When a laboratory stirrer is used without its support rod, this part closes the rod's hole against spills. The hole is M10 x 1.5, threaded 15 mm deep and blind, with a mouth of 10.2 mm. It opens in a flat, bare metal seat of 13 mm diameter that stands 0.5 mm above the surrounding glass. A large beaker may come within 9.7 mm of the hole's axis. Users take the part out and put it back with bare or gloved fingers, without tools. It is wiped with water, detergent and 70% ethanol. Production is 4,000 a year.

Only finger torque and a little liquid act on it, so a moulded PA6 plug is enough, and nylon runs well in an aluminium thread.

The head is 13.5 mm across, just wider than the 13 mm seat, so it covers the bare metal, but for 0.1 mm in the flutes, and stays 3 mm clear of the beaker. It is 2 mm high, with 24 flutes 0.35 mm deep: enough for a fingertip, yet shallow enough to wipe clean.

The threaded shank is 9 mm long, so it comes out in six turns and the head, not the hole's bottom, is always the stop. An 0.8 mm chamfer starts the thread. A hollow of 5 mm runs up the shank to the head and leaves about 1.4 mm of wall under the thread, so the thick middle cannot sink. Two slides in the mould form the thread.

The model, in build123d:

```python
"""Socket plug."""

from math import radians, tan
from build123d import *

ROD_THREAD = 10
PLUG_D, PLUG_H, FLUTES, FLUTE_D, FLUTE_DEPTH = 13.5, 2, 24, 1.4, 0.35
PLUG_SHANK, PLUG_LEAD_IN, PLUG_CORE_D = 9, 0.8, 5
DRAFT = 1  # of small moulded features
DOWN = (Align.CENTER, Align.CENTER, Align.MAX)


def slope(angle):
    return tan(radians(angle))


def taper(at, z0, z1, d, draft):
    """A round boss or core, d across at z0, that widens by its draft toward z1."""
    wide = d + 2 * abs(z1 - z0) * slope(draft)
    low, high = (d, wide) if z1 > z0 else (wide, d)
    return Solid.make_cone(low / 2, high / 2, abs(z1 - z0), Plane((*at, min(z0, z1))))


def plug_hollow():
    return taper((0, 0), 0, -PLUG_SHANK, PLUG_CORE_D, DRAFT)


with BuildPart() as plug:
    with BuildSketch():
        Circle(PLUG_D / 2)
        with PolarLocations((PLUG_D + FLUTE_D) / 2 - FLUTE_DEPTH, FLUTES, 180 / FLUTES):
            Circle(FLUTE_D / 2, mode=Mode.SUBTRACT)
    extrude(amount=PLUG_H)
    Cylinder(ROD_THREAD / 2, PLUG_SHANK, align=DOWN)
    chamfer(plug.edges().group_by(Axis.Z)[0], PLUG_LEAD_IN)
    add(plug_hollow(), mode=Mode.SUBTRACT)

result = plug.part
```
